A robot's drive rod swings on a pin held in a fork, and this part fills the space between the pin's far end and the fork's ear. Distances count along the pin from the middle of the fork. The inner ring of a bearing for a 35 mm shaft ends at 22 mm, and the part must press on it. The lip of a 45 mm shaft seal runs on the part between 25.5 and 32.5 mm. The ear reaches from 37 to 68 mm and is bored 45 mm. The pin is 35 mm thick, ends at 58 mm and has an M12 thread in its end. The ear carries up to 29 kN across the pin. Dust from cartons is always present. 400 are needed yearly.

One cup can do three jobs: bush the ear, carry the seal and clamp the bearing. It is turned from C45 bar, 45 mm outside and 35 mm inside, from 22 to 70 mm.

The wall is 5 mm. The load presses on the ear with 29,000 / (45 × 31) = 21 MPa, and on the pin's last 21 mm with 39 MPa.

The closed end is 10 mm thick, and its inside stops 2 mm beyond the pin. An M12 screw through it therefore draws the cup against the bearing and never bottoms on the pin. The screw's head bears only on a narrow ring around the 14 mm hole, so it must not be tightened to its full strength.

At the inner end the outside is hardened and ground for the seal's lip. A 25° lead-in, 1.5 mm long, lets the lip slide on without damage.

The model, in CadQuery:

```python
"""Pin cup."""

import math
import cadquery as cq

LEAD_IN = 0.8
PLAY = 0.04
ROD_BORE, ROD_COLLAR, ROD_SEAL = 35, 45, 7  # 32007
SEAL_SUNK = 0.5
SEAL_GAP = 3.5
TRACK_NOSE = 1.5
TRACK_NOSE_ANGLE = 25
EYE_HALF = 33
FORK_HALF = 68

ROD_RACE = EYE_HALF - (SEAL_SUNK + ROD_SEAL + SEAL_GAP)
bore_r = (ROD_BORE + PLAY) / 2
collar_r = (ROD_COLLAR - PLAY) / 2
nose_r = collar_r - TRACK_NOSE * math.tan(math.radians(TRACK_NOSE_ANGLE))
hole_r = 7
top = FORK_HALF + 2
floor = FORK_HALF - 8

# A profile of (radius, height), with a lead-in on each outside corner
# and one for the seal's lip at the start of its track.
profile = [
    (bore_r + LEAD_IN, ROD_RACE),
    (nose_r, ROD_RACE),
    (collar_r, ROD_RACE + TRACK_NOSE),
    (collar_r, top - LEAD_IN),
    (collar_r - LEAD_IN, top),
    (hole_r + LEAD_IN, top),
    (hole_r, top - LEAD_IN),
    (hole_r, floor + LEAD_IN),
    (hole_r + LEAD_IN, floor),
    (bore_r, floor),
    (bore_r, ROD_RACE + LEAD_IN),
]

result = cq.Workplane("XZ").polyline(profile).close().revolve(360, (0, 0), (0, 1))
```
